It closes the end of a rotary table's housing and holds gears, servo motor and clamp valve. 40 a year. Places are (y, z) in mm from the housing's front and base; x runs outward from the joint.

- **Housing:** M8 threads (0, 40), (0, 170), (68, 170), (115, 160), (104, 18); 8 mm dowels (-7, 70), (-7, 192); flange 78 square, 11 thick, at (52, 48).
- **Gears, from x = 15, in their own oil:** Ø39 × 16 (52, 120); Ø57 × 17.5 on a 10 mm pin (90.97, 97.5); Ø75 × 14 (52, 48), with a 28 × 8 bearing from x = 34.5. The oil needs a drain and a level plug.
- **Motor:** shaft 35 long, ending at x = 15, with its own oil seal; register 70, four M6 on 90. It stays dry.
- **Oil, 34 bar:** size 08 valve (84, 188), G1/4 switches (50, 188), (20, 188), each joined to the housing; return (110, 184); G1/4 supply on top.
- **Motor cover:** M6 at y -12 and 121, z 9 and 220.
- **Under the cover:** earth lug, M4 at (70, 22); plug bracket, M4 at (110, 123) and (110, 143).
- **Keep off:** planes z = 0 and y = 130.
- **Outside:** coolant.

One block does three jobs here: gear room, motor seat and valve body. At 40 a year it is milled from continuous-cast GJL-300 bar, which needs no pattern and is sound round the oil ways.

The motor's shaft ends at x = 15 and is 35 long, so the block is 50 thick. The room is 34 deep and leaves a 16 mm wall. Motor register, idler pin and shaft bearing all sit in that wall, so their centres can be bored in one holding. The room clears the gears' tips by at least 2.5, the Ø57 gear's end by 1.5 and the square flange by 1.

The motor's threads are blind, so no oil creeps through to it. Their core holes are 14 deep, and the point of a 5 mm drill would go 1.5 deeper and leave only 0.5 of the wall, which general tolerances can use up. So they are drilled 12 deep and finished flat with a 5 mm end mill, which leaves 2. The nearest one leaves 3.75 mm of iron beside the idler pin.

The five M8 holes do run through. They lie outside the cord, so coolant that creeps into the joint can follow them to the motor's side. So their screws' heads are set in sealing compound, afresh each time the case comes off. The idler's bore runs through too, so its pin is pressed in with retaining compound, which keeps the oil back.

A cord groove seals the room, and O-rings seal the oil ways. The three pressed ones part the joint with only 3 × 133 mm² × 3.4 MPa = 1.4 kN.

One dowel has a round hole and the other a slot, which forgives their spacing. Base and rear stand back 1 mm.

The model, in build123d:

```python
"""Gear case. Gear room, motor seat and valve block in one piece."""

import math
from build123d import *

RIGHT = (1, 0, 0)
FRONT = (0, -1, 0)
REAR = (0, 1, 0)
UP = (0, 0, 1)
BELOW = (Align.CENTER, Align.CENTER, Align.MAX)
M4 = (4, 0.7)
M5 = (5, 0.8)
M6 = (6, 1)
M8 = (8, 1.25)
G1_8 = (9.728, 0.907)
G1_4 = (13.157, 1.337)
UNF_3_4 = (19.05, 1.588)
CLEAR = {M4: 4.5, M5: 5.5, M6: 6.6, M8: 9}
COUNTERBORE = {M5: 9.5, M6: 10.5, M8: 14}
TAP_RUN_OUT = 2.5  # pitches of core hole under a blind thread
DRILL_ANGLE = 118
EDGE = 0.5
GEAR_BEARING = (12, 28, 8)
FACE_GLAND, CASE_GLAND_D, MOTOR_GLAND_D = 1.15, 13, 74  # room for a 1.5 cord between two faces
CENTRE_H = 120
HOUSING_X1 = 316
HOUSING_DEPTH = 130
FOOT_Y = -20
WORM_SPAN = 72
WORM_Y, WORM_Z = 52, CENTRE_H - WORM_SPAN
CAP_D = 78
BEARING_FLOAT = 0.5
RETAINER_R = 8
GALLERY_Y = 84
GALLERY_Z = 188
BRANCH_D = 6
CASE_T, CASE_H = 50, 228
CASE_RELIEF = 1  # case and cover stand back from base and rear face, so that only the housing bears on the machine's table
CASE_X1, CASE_Y1, CASE_Z0 = HOUSING_X1 + CASE_T, HOUSING_DEPTH - CASE_RELIEF, CASE_RELIEF
DRAIN_X, DRAIN_Z, DRAIN_D, DRAIN_SINK = 340, 19, 15, 20
HOOD_SCREW_IN = 8
HOOD_SCREWS = [(y, z) for y in (FOOT_Y + HOOD_SCREW_IN, CASE_Y1 - HOOD_SCREW_IN) for z in (CASE_Z0 + HOOD_SCREW_IN, CASE_H - HOOD_SCREW_IN)]
CASE_WALL, GEAR_ROOM_D, IDLER_ROOM_D, GEAR_ROOM_R, CASE_SINK = 16, 80, 62, 12, 9
CASE_SCREWS = [(0, 40), (0, 170), (68, 170), (115, 160), (104, 18)]
CASE_DOWELS = [(-7, 70), (-7, 192)]
CASE_DOWEL_D = 8
CASE_DOWEL_L = 24
DOWEL_SLOT = 2
CASE_LEVEL_Z = 40  # middle of the level hole; the gear room's own oil stands at its lower edge, 5.9 below
CORD_GROOVE_W = 3.2
CORD_GLAND = 1.9
CORD_OUT = 3.5
GEAR_MODULE = 1.5
PINION_TEETH = 24
IDLER_TEETH = 36
GEAR_TEETH = 48
MOTOR_Z = CENTRE_H
MOTOR_PCD = 90
MOTOR_SPIGOT_D = 70
IDLER_SHANK_D = 10
GEAR_SPAN, PINION_SPAN = GEAR_MODULE * (GEAR_TEETH + IDLER_TEETH) / 2, GEAR_MODULE * (PINION_TEETH + IDLER_TEETH) / 2
IDLER_RISE = (GEAR_SPAN**2 - PINION_SPAN**2 + (MOTOR_Z - WORM_Z) ** 2) / (2 * (MOTOR_Z - WORM_Z))
IDLER_Y, IDLER_Z = WORM_Y + math.sqrt(GEAR_SPAN**2 - IDLER_RISE**2), WORM_Z + IDLER_RISE
NOSE_RELIEF_D = 20
NOSE_RELIEF = 1.5
SWITCH_Y = (50, 20)
CAVITY = [(17.5, 18.5), (15.87, 32.5), (14.27, 43.5)]  # diameter and depth of its steps
CAVITY_THREAD_DEPTH, CAVITY_LEAD, CAVITY_LEAD_ANGLE = 12.5, 1, 30
CAVITY_MOUTH_D, CAVITY_MOUTH_ANGLE = 20.6, 15  # the cone for the valve's O-ring, ISO 11926 size 8
CAVITY_MOUTH_L = (CAVITY_MOUTH_D - UNF_3_4[0]) / 2 / math.tan(math.radians(CAVITY_MOUTH_ANGLE))
P_X, PORT_DEPTH, PORT_DRILL, SMALL_PLUG_DEPTH = CASE_X1 - 28.5, 13, 5, 10  # P on top of the gear case
T_Y = 110
LINK_X, LINK_Z = CASE_X1 - 15.5, 184  # a plugged drilling from the rear and one through the joint lead from the cavity to T
OIL_WAYS = [*[(y, GALLERY_Z) for y in (GALLERY_Y, *SWITCH_Y)], (T_Y, LINK_Z)]  # through the joint: valve, switches, return
EARTH_AT = (70, 22)
EARTH_DEPTH = 7
BRACKET_THREAD_DEPTH = 8
BRACKET_Y = 97
BRACKET_Z = 133
BRACKET_SCREW_SPAN = 20
BRACKET_SCREW_OUT = 13


def facing(point, way):
    """A place whose z axis points out of a face."""
    return Plane(origin=point, z_dir=way).location


def round_about(diameter, angles, z=0):
    """Places on a bolt circle."""
    return [Rot(0, 0, a) * Pos(diameter / 2, 0, z) for a in angles]


def spaced(count, start=0):
    return [start + 360 * k / count for k in range(count)]


def along_x(x, y, z):
    """A place whose z axis points to the right, with its y axis up."""
    return Pos(x, y, z) * Plane.YZ.location


FLIP = Rot(180, 0, 0)
CORNER_ANGLES = spaced(4, 45)
CASE_DRAIN_AT, CASE_LEVEL_AT = facing((DRAIN_X, FOOT_Y + DRAIN_SINK, DRAIN_Z), FRONT), facing((DRAIN_X, CASE_Y1, CASE_LEVEL_Z), REAR)
P_PORT = (P_X, GALLERY_Y, CASE_H)
LINK_AT = facing((LINK_X, CASE_Y1, LINK_Z), REAR)
BRACKET_SCREWS = [(BRACKET_Y + BRACKET_SCREW_OUT, BRACKET_Z + side * BRACKET_SCREW_SPAN / 2) for side in (-1, 1)]


def drill(places, diameter, depth):
    with Locations(*places):
        Cylinder(diameter / 2, depth, align=BELOW, mode=Mode.SUBTRACT)


def drill_pointed(places, diameter, depth):
    """A blind hole that ends in the drill's point."""
    drill(places, diameter, depth)
    with Locations(*[place * Pos(0, 0, -depth) for place in places]):
        Cone(0, diameter / 2, diameter / 2 / math.tan(math.radians(DRILL_ANGLE / 2)), align=BELOW, mode=Mode.SUBTRACT)


def core_hole(thread):
    """The nearest stock drill."""
    d = thread[0] - thread[1]
    return round(d, 1) if d < 13 else round(2 * d) / 2


def tap(places, thread, depth, core=drill):
    """A thread, and its deeper core hole."""
    drill(places, thread[0], depth)
    core(places, core_hole(thread), depth + TAP_RUN_OUT * thread[1])


def lead_in(places, diameter, length, angle=45):
    with Locations(*places):
        Cone(diameter / 2, diameter / 2 + length * math.tan(math.radians(angle)), length, align=BELOW, mode=Mode.SUBTRACT)


def counterbore(places, thread, sink, depth):
    drill(places, CLEAR[thread], depth)
    drill(places, COUNTERBORE[thread], sink)


def block(x0, x1, y0, y1, z0, z1, radius=0):
    """A box between its faces, with all edges rounded if it is a core."""
    with BuildPart() as box:
        with Locations((x0, y0, z0)):
            Box(x1 - x0, y1 - y0, z1 - z0, align=Align.MIN)
        if radius:
            fillet(box.edges(), radius)
    return box.part


def on_motor_side(*spots):
    return [along_x(CASE_T, y, z) for y, z in spots]


def on_joint_side(*spots):
    return [along_x(0, y, z) * FLIP for y, z in spots]


IN_CASE = Pos(-HOUSING_X1, 0, 0)
MOTOR_SEAT, VALVE_SEAT, *SWITCH_SEATS = on_motor_side((WORM_Y, MOTOR_Z), *[(y, GALLERY_Z) for y in (GALLERY_Y, *SWITCH_Y)])
ROOM_DEPTH = CASE_T - CASE_WALL
MOTOR_BORE, IDLER_BORE, NOSE_BORE = (([place * Pos(0, 0, -ROOM_DEPTH) for place in on_joint_side(spot)], d, depth) for spot, d, depth in (
    ((WORM_Y, MOTOR_Z), MOTOR_SPIGOT_D, CASE_WALL), ((IDLER_Y, IDLER_Z), IDLER_SHANK_D, CASE_WALL), ((WORM_Y, WORM_Z), GEAR_BEARING[1], EDGE + GEAR_BEARING[2] + BEARING_FLOAT)))
MOTOR_THREADS = ([MOTOR_SEAT * p for p in round_about(MOTOR_PCD, CORNER_ANGLES)], M6, 11.5)  # blind, so that no oil reaches the motor; core holes finished flat, since a drill's point would leave only 0.5 of the wall
CASE_OIL_WAYS = (on_joint_side(*OIL_WAYS), BRANCH_D, LINK_X - HOUSING_X1 + 4)
P_MOUTH, LINK_MOUTH = IN_CASE * facing(P_PORT, UP), IN_CASE * LINK_AT
P_DRILLING, LINK_DRILLING = ([P_MOUTH], BRANCH_D, CASE_H - GALLERY_Z), ([LINK_MOUTH], PORT_DRILL, CASE_Y1 - GALLERY_Y)
CASE_DOWEL_HOLES = (on_joint_side(*CASE_DOWELS), CASE_DOWEL_D, CASE_DOWEL_L / 2 + 1)
HOOD_THREADS, EARTH_THREAD = (on_motor_side(*HOOD_SCREWS), M6, 12), (on_motor_side(EARTH_AT), M4, EARTH_DEPTH)
BRACKET_THREADS = (on_motor_side(*BRACKET_SCREWS), M4, BRACKET_THREAD_DEPTH)
DRAIN_THREAD_DEPTH, LEVEL_DRILL_DEPTH = 16, 45  # from the drain and level plugs into the gear room


def gear_room(margin=0, plane=Plane.YZ):
    """The outline round the three gears and the retainer's flange, or a margin outside it"""
    with BuildSketch(plane) as room:
        with Locations((WORM_Y, (WORM_Z + MOTOR_Z) / 2)):
            slot = SlotCenterToCenter(MOTOR_Z - WORM_Z, GEAR_ROOM_D + 2 * margin, rotation=90)
        with Locations((WORM_Y, WORM_Z)):
            RectangleRounded(GEAR_ROOM_D + 2 * margin, GEAR_ROOM_D + 2 * margin, RETAINER_R + (GEAR_ROOM_D - CAP_D) / 2 + margin)
        with Locations((IDLER_Y, IDLER_Z)):
            Circle(IDLER_ROOM_D / 2 + margin)
        waists = [v for v in room.vertices() if abs(math.dist((v.X, v.Y), (IDLER_Y, IDLER_Z)) - IDLER_ROOM_D / 2 - margin) + slot.distance_to(v) < 0.01]
        fillet(waists, GEAR_ROOM_R - margin)
    return room.sketch


drain, level_plug = IN_CASE * CASE_DRAIN_AT, IN_CASE * CASE_LEVEL_AT
groove = gear_room(CORD_OUT + CORD_GROOVE_W / 2) - gear_room(CORD_OUT - CORD_GROOVE_W / 2)
with BuildPart() as case:
    add(block(0, CASE_T, FOOT_Y, CASE_Y1, CASE_Z0, CASE_H))
    chamfer(case.edges(), EDGE)
    extrude(gear_room(), ROOM_DEPTH, dir=RIGHT, mode=Mode.SUBTRACT)
    extrude(groove, CORD_GLAND, dir=RIGHT, mode=Mode.SUBTRACT)

    # All three gear centres lie in this wall: servo 80 input with its O-ring, idler pin in retaining compound, input shaft's bearing
    for bore in (MOTOR_BORE, IDLER_BORE, NOSE_BORE):
        drill(*bore)
    drill(NOSE_BORE[0], NOSE_RELIEF_D, NOSE_BORE[2] + NOSE_RELIEF)
    lead_in(*NOSE_BORE[:2], EDGE)
    drill([MOTOR_SEAT], MOTOR_GLAND_D, FACE_GLAND)
    tap(*MOTOR_THREADS)

    # Screws, whose heads are set in sealing compound, and dowels
    counterbore(on_motor_side(*CASE_SCREWS), M8, CASE_SINK, CASE_T)
    drill(*CASE_DOWEL_HOLES)
    with BuildSketch(Plane.YZ):
        with Locations(CASE_DOWELS[1]):
            SlotCenterToCenter(DOWEL_SLOT, CASE_DOWEL_D, rotation=90)
    extrude(amount=CASE_DOWEL_HOLES[2], mode=Mode.SUBTRACT)
    tap(*HOOD_THREADS)
    tap(*EARTH_THREAD)
    tap(*BRACKET_THREADS)

    # Valve cavity, and switch ports whose faces stay bare for the bonded seals
    for diameter, depth in CAVITY:
        drill([VALVE_SEAT], diameter, depth)
    for (_, depth), (diameter, _) in zip(CAVITY, CAVITY[1:]):
        lead_in([VALVE_SEAT * Pos(0, 0, -depth)], diameter, CAVITY_LEAD, CAVITY_LEAD_ANGLE)
    drill([VALVE_SEAT], UNF_3_4[0], CAVITY_THREAD_DEPTH)
    lead_in([VALVE_SEAT], UNF_3_4[0], CAVITY_MOUTH_L, CAVITY_MOUTH_ANGLE)
    drill_pointed(*CASE_OIL_WAYS)
    drill(CASE_OIL_WAYS[0], CASE_GLAND_D, FACE_GLAND)
    tap(SWITCH_SEATS, G1_4, PORT_DEPTH)

    # Port P, G1/4, on top
    tap([P_MOUTH], G1_4, PORT_DEPTH)
    tap([LINK_MOUTH], G1_8, SMALL_PLUG_DEPTH)
    for holes in (P_DRILLING, LINK_DRILLING):
        drill(*holes)

    # Drain in front, level plug behind
    drill([drain * FLIP], DRAIN_D, DRAIN_SINK)
    drill([drain], G1_4[0], DRAIN_THREAD_DEPTH)
    drill([level_plug], core_hole(G1_4), LEVEL_DRILL_DEPTH)
    drill([level_plug], G1_4[0], PORT_DEPTH)
    for mouths, diameter in (([P_MOUTH, level_plug], G1_4[0]), ([LINK_MOUTH], G1_8[0]), ([drain * Pos(0, 0, DRAIN_SINK)], DRAIN_D)):
        lead_in(mouths, diameter, EDGE)

result = case.part
```
